- Hollow rotor shaft of a robot joint: 2,000 rpm, 11 N m peak. A brake at its rear slips at up to 6 N m.
- Positions in mm from the front face of the front bearing:
  - bearings 25 x 37 x 7 at 0 and 87.5
  - gear cam, bore 29, pressed on, 32.5 to 45.5
  - lip seal for a 35 mm land, at 48
  - magnet ring, bore 60, bonded, 53.5 to 81.5
  - brake collar, bore 25.1, 94.5 to 98.3
  - brake star, loose, at 99 to 100.5
  - two washers with 3 mm tabs, at 101.2 and 104.1, which must turn with the shaft
  - circlip for a 25 mm shaft, at 105
  - encoder ring, bore 24, face at 111.5, held by a set screw 3.4 from that face; its hub is 5 long, and the bore steps up to 25.2 at 3.8 from the face
- A slowly turning tube, 17 mm outside, runs through the middle with the wires.
- Grease at the front; the brake must stay dry. 400 a year.

Everything turns on one axis, so bearings, cam, seal, brake and encoder sit on five seats ground on one piece. Pre-hardened 42CrMo4 bar is turned and then ground, with no heat treatment to bend it afterwards.

The diameters step up from the front: 25 mm bearing, 29 mm cam with 0.04 mm of interference, 35 mm seal land. The cam passes the bearing's seat, and both stop at a shoulder. The magnet ring comes from the rear, onto 59.9 mm with 0.05 mm all round for adhesive, against a thin collar. The shaft is left solid under it.

The 18 mm bore clears the wire tube by 0.5 mm. A keyway 1 mm deep runs out at the rear end. It takes the washers' tabs and the encoder's set screw, and leaves 2.5 mm of wall. At 6 N m the shear there is about 4 MPa. A shoulder 3.8 mm from the end sets the encoder ring's place, so its air gap needs no adjusting.

The model, in OpenSCAD:

```openscad
// Large motor shaft. z runs from front to rear; the front face of the front bearing is at z = -75.5.

$fn = 180;

gap_r = 34;
gear_z = -77;  // underside of the crossed roller bearing
race_w = 16;
cup = 32;
spline_w = 14;
stack = 28;
end_turns = 5;
bearing = ["6805", 25, 37, 7];  // name, bore, outside, width
circlip = [23.9, 1.2, 3];  // DIN 471: groove diameter, thickness, width
tube_r = 8.5;  // wire tube
seal_r = 17.5;  // land of the grease seal on the motor shaft

STAR_T = 1.52;
LINING_T = 0.7;
CLUTCH_SPRING = [2, 5];  // fitted and free height
TAB_WASHER_T = 0.91;
KEYWAY = [3.175, 1];  // wide, deep
CLIP_PLAY = 0.1;
PIN_STROKE = 2.5;
HEAD_T = 2.5;
RING_GAP = 0.5;
RING_SHOULDER = 0.5;
RING_SEAT = 3.8;
PLATE_POST = 18;
PRESS = 0.022;  // these three on the radius
BEARING_FIT = 0.003;  // k5
BOND = 0.05;

seat_z = gear_z + race_w + cup;  // the gear unit's seat in the housing
stack_z = seat_z + 2 + end_turns;
web_under = stack_z + stack + end_turns + 1;
web_z = web_under + bearing[3] + 2;
journal_r = bearing[1] / 2;
front_z = gear_z + 1.5;
yoke_r = gap_r - 4;
star_z = web_z + PIN_STROKE;
clutch_z = star_z + STAR_T + LINING_T + TAB_WASHER_T;
clip_z = clutch_z + CLUTCH_SPRING[0] + TAB_WASHER_T - CLIP_PLAY;
plate_z = web_z + PLATE_POST;
shaft_end = plate_z - HEAD_T - RING_GAP;

// The ground seats: front bearing, cam, grease seal, rear bearing with the brake, encoder ring.
j = journal_r + BEARING_FIT;
front = front_z + bearing[3];
cam = journal_r + 2 + PRESS;
cam_z = seat_z - spline_w - 1.5;
land = seal_r;
land_z = seat_z - 1;
collar = stack_z - 0.7;
ring = journal_r - RING_SHOULDER - 0.01;
ring_z = shaft_end - RING_SEAT;

module motor_shaft_profile() {
    yoke = yoke_r - BOND;
    top = stack_z + stack;
    polygon([
        [tube_r + 0.5, front_z],
        [j - 0.5, front_z],
        [j, front_z + 0.5],
        [j, front],
        [j + 1.3, front],
        [j + 1.3, cam_z],
        [cam, cam_z + 1.5],
        [cam, land_z],
        [land - 0.5, land_z],
        [land, land_z + 1],
        [land, collar],
        [yoke + 1.5, collar],
        [yoke + 1.5, stack_z],
        [yoke, stack_z],
        [yoke, top - 0.5],
        [yoke - 0.5, top],
        [j + 1.3, top],
        [j + 1.3, web_under],
        [j, web_under],
        [j, ring_z - 0.3],
        [j - 0.15, ring_z],
        [ring, ring_z],
        [ring, shaft_end - 0.4],
        [ring - 0.4, shaft_end],
        [tube_r + 0.5, shaft_end]
    ]);
}

module clip_groove() {
    translate([circlip[0] / 2, clip_z])
        square([1, circlip[1] + CLIP_PLAY]);
}

// Seen along x; it takes the tabs of the brake's washers and the encoder ring's screw.
module keyway_outline() {
    half = KEYWAY[0] / 2;
    r = half - 0.02;
    z0 = star_z - 0.5;
    z1 = shaft_end + 3;
    hull()
        for (y = [-half + r, half - r], z = [z0 + r, z1 - r])
            translate([y, z]) circle(r);
}

difference() {
    rotate_extrude()
        difference() {
            motor_shaft_profile();
            clip_groove();
        }
    translate([-journal_r - 1, 0, 0])
        rotate([90, 0, 90])
            linear_extrude(KEYWAY[1] + 1)
                keyway_outline();
}
```
